We need a guide for a 25 mm plunger that slides along the axis of a robot's upper arm. Datum: the end face of the arm's spigot, heights positive toward the spring.

- The spigot's bore is 84. Four M6 tie rods stand in its end face on a 101 circle, at 45°; nuts on them can clamp the guide.
- The surrounding tube has a bore of 115.
- Two bought bushes, 28 outside and 25 long, carry the plunger.
- An M6 set screw at −32 keys the plunger, on the 0° side.
- Side load: 1.2 kN, acting at −137.
- A fork on the plunger rises to −79.5.
- At 0°, a wire channel 16 wide, its back 46.5 from the axis, ends at +5. From there the wires bend inward into a 10 mm slot in the spigot.
- 120 a year.

The side load acts far below the flange, so the bushes should sit far apart and reach down toward it. The guide is 82 mm long and ends at −72, 7.5 mm above the risen fork. Bush centres are 56 mm apart. The lower one carries 1.2 × 133.5 / 56 = 2.9 kN, or 4.6 MPa over 25 × 25 mm, which a lined bush bears.

I turn it from 7075 and anodise it. A 42 mm tube with 7 mm walls widens in a cone to 58 mm under a 114 flange, 10 mm thick. A short 83.9 spigot centres it, and the tie rods' nuts clamp it, so it needs no screws of its own. The key's thread is in the 7 mm wall, between the bushes.

Two notches open to the rim let the harness by: 22 wide for the channel, and 12 wide, reaching in to 36 mm from the axis, where the wires bend.

The part in CadQuery (millimetres):

```python
"""Plunger guide."""

import cadquery as cq

CLEAR = {3: 3.4, 4: 4.5, 5: 5.5, 6: 6.6, 8: 9, 10: 11, 12: 13.5}
SLIP = {40: 0.04, 80: 0.08, 120: 0.1, 250: 0.13}  # play of a spigot, up to each diameter


def slip(bore):
    """The diameter of a spigot that slides into this bore."""
    return bore - next(play for most, play in SLIP.items() if bore <= most)


GUIDE_D, GUIDE_BORE, GUIDE_LENGTH, GUIDE_FLANGE = 42, 28, 82, 10
KEY_Z = -32
SPRING_PLATE_D = 114
TIE_RODS = (101, 4, 6, 45)  # pcd, count, screw, start
HARNESS_SLOT = 10
CHANNEL = (16, 10, 1.5)
CHANNEL_FLOOR = 46.5
GUIDE_NOTCH_END = 36
SPIGOT_BORE = 84


def half_section(profile):
    """The sketch of a round piece, from its corners as (diameter, z)."""
    return cq.Workplane("XZ").polyline([(d / 2, z) for d, z in profile]).close()


GUIDE_LOW = GUIDE_FLANGE - GUIDE_LENGTH
GUIDE_INSIDE = [(GUIDE_BORE + 1, GUIDE_FLANGE), (GUIDE_BORE, GUIDE_FLANGE - 0.5), (GUIDE_BORE, GUIDE_LOW + 0.5), (GUIDE_BORE + 1, GUIDE_LOW)]
GUIDE_OUTSIDE = [(GUIDE_D - 1, GUIDE_LOW), (GUIDE_D, GUIDE_LOW + 0.5), (GUIDE_D, -20), (GUIDE_D + 16, -5), (SPIGOT_BORE - 1, -5),
                 (slip(SPIGOT_BORE), -4.5), (slip(SPIGOT_BORE), 0), (SPRING_PLATE_D, 0), (SPRING_PLATE_D, GUIDE_FLANGE)]
CHANNEL_NOTCH = CHANNEL[0] + 6
GUIDE_NOTCHES = ((CHANNEL_NOTCH, 3, CHANNEL_FLOOR), (HARNESS_SLOT + 2, 4, GUIDE_NOTCH_END))  # width, corner radius, inner end


def notch(width, radius, end, z0, z1):
    return cq.Workplane("XY", origin=(end + 20, 0, z0)).rect(40, width).extrude(z1 - z0).edges("|Z").fillet(radius)


guide = half_section(GUIDE_INSIDE + GUIDE_OUTSIDE).revolve(360, (0, 0, 0), (0, 1, 0))

pcd, count, screw, start = TIE_RODS
guide = guide.cut(cq.Workplane("XY").polarArray(pcd / 2, start, 360, count).circle(CLEAR[screw] / 2).extrude(GUIDE_FLANGE))

for width, radius, end in GUIDE_NOTCHES:
    guide = guide.cut(notch(width, radius, end, -5, GUIDE_FLANGE))

guide = guide.cut(cq.Workplane("YZ", origin=(0, 0, KEY_Z)).circle(6 / 2).extrude(GUIDE_D / 2))

result = guide
```
